Base of a small racing quadcopter. Sizes in mm from the centre of its top face, nose to +y.
- Arm roots: 15 wide, centred at x ±17.8, y ±54, pointing outward 25° from crosswise; a cross groove, 2 wide, 1 deep, lies 2.85 outboard. Three M2.5 screws each, 3.9 from the centre at 90°, 180° and 270° to the arm. Each arm carries 12 N up, 75 out. An upper plate, its underside 17.4 above this face, is screwed to the tops of the roots.
- Two board rails, 96 x 4.8, at x ±10; M2 screws at y ±10, ±22, ±42.
- Camera bracket: tapered tongue 12 x 12 x 1 at y 61.5; M2 screw at y 65.
- Plug: groove 9.6 x 3 x 0.6 at y -61.5. Its holder: cones 5.2 x 0.8 with M2.5 screws at x ±10.8, y -63.4.
- Battery strap, 20 x 1.4, central: 18 N down. A battery pad, 70 x 40 x 3, is taped to the underside, with holes for the M2 heads.
- Propeller circles: radius 63.5 about x ±85.8, y ±85.7.
- 100 yearly; stored at 60 °C.

Everything on the craft is located from this plate, so its top face does the locating and its holes only clear the screws. It is PETG, which stands 60 °C, printed flat.

The outline is 140 x 50 with round ends, which stay 6.4 mm from the propeller circles. It is 4 mm thick, and 3.2 under the arm roots. There the upper plate turns each arm's 12 N x 75 = 900 N mm into a pull of 900 / 17.4 = 52 N, which 15 x 3.2 less two 2.8 holes, 30 mm², bears at 2 MPa. A tray 1 mm deep takes the rails, whose ends lie in notches.

The strap goes through two slots, 2.5 x 22, round a bridge 7 x 3. 18 N x 22 / 8 = 50 N mm on 10.5 mm³ gives 5 MPa. The bridge's upper edges are rounded so that they do not cut the strap.

Each arm root lies in a seat 0.8 deep with 0.1 play a side. A tapered key enters its groove, sets its direction and takes side load off the screws. A tapered pocket, two cone sockets and a low rib do the same for the bracket, the plug's holder and the plug.

The part in build123d (millimetres):

```python
"""Lower plate. The origin is the centre of its underside; the top face, from which the brief measures, is at z = PLATE_T."""

import math
from build123d import *

PLATE_L, PLATE_W, PLATE_T = 140, 50, 4
WAIST, TRAY_DEEP, TRAY_RIM, TRAY_L = 40, 1, 2.5, 90
FIT = 0.1
KEY_TAPER = 20
PAD_T = 3
TAPE_T = 1
BRIDGE_W = 7
SLOT_W = 2.5
SLOT_L = 22
DECK = TAPE_T + PAD_T + PLATE_T  # height of the plate's top in the whole craft, over battery tape and pad; taken off again below
ROOT_X, ROOT_Y, SWEEP, ARM_L = 17.8, 54, 25, 75
ROOT_R, MID_AT, MID_HALF = 7.5, 33, 9.5
ARM_SEAT, KEY_X, KEY_W = 0.8, 2.85, 2  # the root lies in a seat of the lower plate, on a cross key
CUP_R = 16.7
CUP_FLARE = 14
SCREW_R, SCREW_TURNS = 3.9, (90, 180, 270)
ARM_CLEAR = 2.8
CORNERS = [(1, -1), (1, 1), (-1, 1), (-1, -1)]  # rotors 1 to 4: rear right, front right, front left, rear left
PIVOT_Y = 60.5
BRACKET_W = 18.5
BRACKET_BACK = 5
BRACKET_SCREW_Y = 4.5
TONGUE_W, TONGUE_L, TONGUE_DEEP = 12, 12, 1  # under the bracket
XT_PITCH = 7.2
XT_KEY_Y, XT_KEY_L, XT_KEY_DEEP = -61.5, 3, 0.6
SPIGOT_D, SPIGOT_H = 5.2, 0.8  # cones under the holder's feet
HOLDER_SCREW_X = 10.8
HOLDER_SCREW_Y = -63.4
STATION = 20
STATION_PITCH = 32
M2_CLEAR = 2.3
M2_HEAD_SEAT = 4.3
M2_SINK = 1
POST_D = 4.8
RAIL_L = TRAY_L + 6  # each end lies in a notch of the tray's end wall
LOW = (Align.CENTER, Align.CENTER, Align.MIN)
HIGH = (Align.CENTER, Align.CENTER, Align.MAX)


def polar(r, angle):
    return r * math.cos(math.radians(angle)), r * math.sin(math.radians(angle))


def arm_place(sx, sy):
    heading = math.degrees(math.atan2(sy * polar(1, SWEEP)[1], sx * polar(1, SWEEP)[0]))
    return Pos(sx * ROOT_X, sy * ROOT_Y, DECK) * Rot(0, 0, heading)


def point(place, x, y, z):
    return (place * Pos(x, y, z)).position


def station_holes(y):
    return [(sx * STATION / 2, y + sy * STATION / 2) for sx, sy in CORNERS]


ROOT_HOLES = [polar(SCREW_R, turn) for turn in SCREW_TURNS]
ARM_SCREWS = [tuple(point(arm_place(*corner), x, y, 0))[:2] for corner in CORNERS for x, y in ROOT_HOLES]
BOARD_SCREWS = [hole for k in (0, 1, -1) for hole in station_holes(k * STATION_PITCH)]
HOLDER_SCREWS = [(side * HOLDER_SCREW_X, HOLDER_SCREW_Y) for side in (-1, 1)]
BRACKET_SCREW = (0, PIVOT_Y + BRACKET_SCREW_Y)
END_Y = (PLATE_L - PLATE_W) / 2


def plate_outline(inset=0):
    """Round ends joined by a hollow arc on each side."""
    r, half = PLATE_W / 2 - inset, WAIST / 2 - inset
    hollow = (END_Y ** 2 + half ** 2 - r ** 2) / (2 * (r - half))
    x, y = (half + hollow) * r / (hollow + r), END_Y * hollow / (hollow + r)
    with BuildSketch(mode=Mode.PRIVATE) as outline:
        with BuildLine():
            for s in (1, -1):
                ThreePointArc((s * x, -y), (s * half, 0), (s * x, y))
                ThreePointArc((-x, s * y), (0, s * (END_Y + r)), (x, s * y))
        make_face()
    return outline.sketch


def key(width, height, length):
    """A locating key that runs along y, centred, and narrows upward from z = 0, so that it finds its place and seats without play."""
    with BuildPart(mode=Mode.PRIVATE) as wedge:
        with BuildSketch(Plane.XZ):
            Trapezoid(width, height, 90 - KEY_TAPER, align=(Align.CENTER, Align.MIN))
        extrude(amount=length / 2, both=True)
    return wedge.part


def tongue(play=0):
    """The camera bracket's key, from the deck under the pivot."""
    return Pos(0, TONGUE_L / 2 - BRACKET_BACK) * Rot(180, 0, 0) * key(TONGUE_W, TONGUE_DEEP, TONGUE_L + 2 * play)


def strap_slots():
    with BuildSketch(mode=Mode.PRIVATE) as slots:
        with GridLocations(BRIDGE_W + SLOT_W, 0, 2, 1):
            RectangleRounded(SLOT_W, SLOT_L, 0.8)
    return slots.sketch


def arm_outline(root, mid_half, cup_r):
    """From a straight line at root = (x, half width), or a round end if x is 0, by hollow flanks, round the motor."""
    x, y = polar(cup_r, 90 + CUP_FLARE)
    with BuildSketch(mode=Mode.PRIVATE) as outline:
        with BuildLine():
            for s in (1, -1):
                ThreePointArc((root[0], s * root[1]), (mid_half[0], s * mid_half[1]), (ARM_L + x, s * y))
            ThreePointArc((ARM_L + x, y), (ARM_L + cup_r, 0), (ARM_L + x, -y))
            if root[0]:
                Line((root[0], root[1]), (root[0], -root[1]))
            else:
                ThreePointArc((0, root[1]), (-root[1], 0), (0, -root[1]))
        make_face()
        if root[0]:
            fillet(outline.vertices().group_by(Axis.X)[0], 4)
    return outline.sketch


roots = [Pos(0, 0, -DECK) * arm_place(*corner) for corner in CORNERS]
with BuildPart(mode=Mode.PRIVATE) as seat:  # of an arm's root, with the cross key left standing
    extrude(arm_outline((0, ROOT_R + FIT), (MID_AT, MID_HALF + FIT), CUP_R + FIT), amount=ARM_SEAT)
    with Locations((KEY_X, 0)):
        add(key(KEY_W, ARM_SEAT, 3 * ROOT_R), mode=Mode.SUBTRACT)
with BuildPart() as plate:
    extrude(plate_outline(), amount=PLATE_T)
    chamfer(plate.edges().filter_by(GeomType.CIRCLE), 0.4)
    with BuildSketch(Plane.XY.offset(PLATE_T)) as tray:  # the bay's floor lies inside a low rim
        add(plate_outline(TRAY_RIM))
        Rectangle(PLATE_W, TRAY_L, mode=Mode.INTERSECT)
        fillet(tray.vertices().group_by(Axis.Y)[0] + tray.vertices().group_by(Axis.Y)[-1], 3)
        with GridLocations(STATION, 0, 2, 1):  # notches that locate the rails
            SlotOverall(RAIL_L + 2 * FIT, POST_D + 2 * FIT, rotation=90)
    extrude(amount=-TRAY_DEEP, mode=Mode.SUBTRACT)
    with BuildSketch(Plane.XY.offset(PLATE_T)) as nose:  # the rim runs on round the nose, beside the camera bracket
        add(plate_outline(TRAY_RIM))
        with Locations((0, ROOT_Y)):
            Rectangle(PLATE_W, PLATE_W, align=(Align.CENTER, Align.MIN), mode=Mode.INTERSECT)
        Rectangle(BRACKET_W, PLATE_L, mode=Mode.SUBTRACT)
        with Locations((ROOT_X, ROOT_Y), (-ROOT_X, ROOT_Y)):
            Circle(ROOT_R + 1.2, mode=Mode.SUBTRACT)
        fillet(nose.vertices(), 0.5)
    extrude(amount=-TRAY_DEEP, mode=Mode.SUBTRACT)
    with Locations(*[Pos(0, 0, PLATE_T - ARM_SEAT) * root for root in roots]):
        add(seat.part, mode=Mode.SUBTRACT)
    with Locations((0, PIVOT_Y, PLATE_T)):
        add(tongue(FIT), mode=Mode.SUBTRACT)
    with Locations(*[(x, y, PLATE_T) for x, y in HOLDER_SCREWS]):
        Cone(SPIGOT_D / 2 - SPIGOT_H + FIT, SPIGOT_D / 2 + FIT, SPIGOT_H, align=HIGH, mode=Mode.SUBTRACT)
    with Locations((0, XT_KEY_Y, PLATE_T)):  # a rib in the XT60's lower grip
        Box(XT_PITCH + 2, XT_KEY_L - 0.3, XT_KEY_DEEP - 0.2, align=LOW)
    with BuildSketch():
        with Locations(*ARM_SCREWS, *HOLDER_SCREWS):
            Circle(ARM_CLEAR / 2)
        with Locations(*BOARD_SCREWS, BRACKET_SCREW):
            Circle(M2_CLEAR / 2)
        add(strap_slots())
    extrude(amount=PLATE_T, mode=Mode.SUBTRACT)
    with BuildSketch(Plane.XZ):  # the bridge's edges are rounded for the strap
        with Locations((0, PLATE_T - TRAY_DEEP)):
            Rectangle(BRIDGE_W + 1, 2)
            RectangleRounded(BRIDGE_W, PLATE_T, 1, align=(Align.CENTER, Align.MAX), mode=Mode.SUBTRACT)
    extrude(amount=SLOT_L / 2, both=True, mode=Mode.SUBTRACT)
    with Locations(*BOARD_SCREWS, BRACKET_SCREW):  # seats for the heads
        Cylinder(M2_HEAD_SEAT / 2, M2_SINK, align=LOW, mode=Mode.SUBTRACT)

result = plate.part
```
